A pallet stacker's gate needs a rubbing strip on its back. Pallets rise and sink past it, sometimes leaning on it with 1,000 N, and must not catch on nuts or edges. The strip should also stop the thin leaf from twisting.

Measure x in mm from the hinge line toward the free edge, depth from the leaf's back, z from the floor. The leaf is 3 mm sheet, flat from x 9 to 126 and from z 255 to 2,350. Below that it kicks forward by 25°; beyond x 126 its lip slants forward by 40°.

Hinge nuts at x 28, 14 across, have screws that stand 7 proud. A hook at x 10 to 34, z 1,092, stands 9.5 proud. Two screws at x 73 and 91, z 1,077, stand 8 proud, with 10 mm square nuts welded to the leaf. The stack normally stands 60 behind the leaf. One per machine, 150 machines a year.

A shallow channel welded to the leaf gives a smooth track and a closed section, which is much stiffer in twist than the flat sheet. I bend it from 2 mm S235 after laser cutting, and powder coat it with the leaf.

It is 14 mm high. That keeps pallets 7 mm off the hinge screws and 4.5 mm off the hook, and leaves the stack 46 mm of play. Inside there is 12 mm, enough for the two 8 mm screw ends. The track lies between x 44 and 108, beside the hinge nuts.

The strip runs from z 259 to 2,316. Each end slopes down to the leaf at 25°, so a rising or sinking deck slides on; the lower ramp carries on the line of the kicked foot. The leg toward the free edge slants at 40° like the lip, and leads in a pallet that comes from the side.

The part in OpenSCAD (millimetres):

```openscad
// Gate skid. x from the hinge line, negative toward the free edge; y backward from the hinge line, with the leaf's back at 10; z up from the strip's middle, 1287.5 above the floor. With the leaf it makes a closed section, which doesn't twist under a leaning stack.

$fn = 96;
eps = 0.01;

OVERALL_HEIGHT = 2350;
FLARE = 40;  // slant of the leaf's lip
HINGE_OFF = 7;
GATE_T = 3;
GATE_KINK = 255;
KICK_ANGLE = 25;
// the channel on the leaf's back that the pallets slide on, clear of all nuts
SKID_X = [-108, -44];
SKID_H = 14;
SKID_T = 2;
// it ends in a ramp each way; the lower one continues the leaf's lead-in
SKID_Z = [GATE_KINK, OVERALL_HEIGHT - 30];
SKID_RELIEF = 3;

left = SKID_X[0];
right = SKID_X[1];
back = HINGE_OFF + GATE_T;
t = SKID_T;
face = back + SKID_H;
knee = (SKID_Z[1] - SKID_Z[0]) / 2 - SKID_H / tan(KICK_ANGLE);
root = knee - 5 * t;

function turned(angle, x, y = 0, about = [0, 0]) =
    about + [x * cos(angle) - y * sin(angle), x * sin(angle) + y * cos(angle)];

// Section of a sheet, t thick and bent with r inside, that lies to the right of the line through points.
// Every bend turns right.
module folded(points, t, r) {
    last = len(points) - 1;
    steps = $fn / 4;
    normals = [
        for (i = [0 : last - 1])
            let (w = (points[i + 1] - points[i]) / norm(points[i + 1] - points[i]))
            [w[1], -w[0]]
    ];

    // the sheet's outline at a depth below the line, with its bends as arcs
    function skin(depth) = [
        points[0] + depth * normals[0],
        for (k = [1 : last - 1])
            let (
                a = normals[k - 1],
                b = normals[k],
                centre = points[k] + (a + b) * ((r + t) / (1 + a * b)),
                start = atan2(-a[1], -a[0]),
                bend = acos(a * b)
            )
            for (i = [0 : steps])
                let (angle = start - bend * i / steps)
                centre + (r + t - depth) * [cos(angle), sin(angle)],
        points[last] + depth * normals[last - 1]
    ];

    outer = skin(0);
    inner = skin(t);
    polygon(concat(inner, [for (i = [len(outer) - 1 : -1 : 0]) outer[i]]));
}

module channel() {
    // this leg slants like the leaf's lip, and leads a pallet in from the side
    toe = turned(FLARE, (t * cos(FLARE) - SKID_H) / sin(FLARE), 0, [left, face]);
    linear_extrude(height = 2 * (root - SKID_RELIEF), center = true)
        folded([toe, [left, face], [right, face], [right, back]], t, t);
}

module ramp() {
    tip = turned(-KICK_ANGLE, 0, (t * cos(KICK_ANGLE) - SKID_H) / sin(KICK_ANGLE), [face, -knee]);
    translate([left, 0, 0])
        rotate([90, 0, 90])
            linear_extrude(height = right - left)
                folded([[face, -root], [face, -knee], tip], t, t);
}

union() {
    channel();
    translate([left + 2 * t, face - t, -root - eps])
        cube([right - left - 4 * t, t, 2 * (root + eps)]);
    for (end = [0, 1])
        mirror([0, 0, end])
            ramp();
}
```
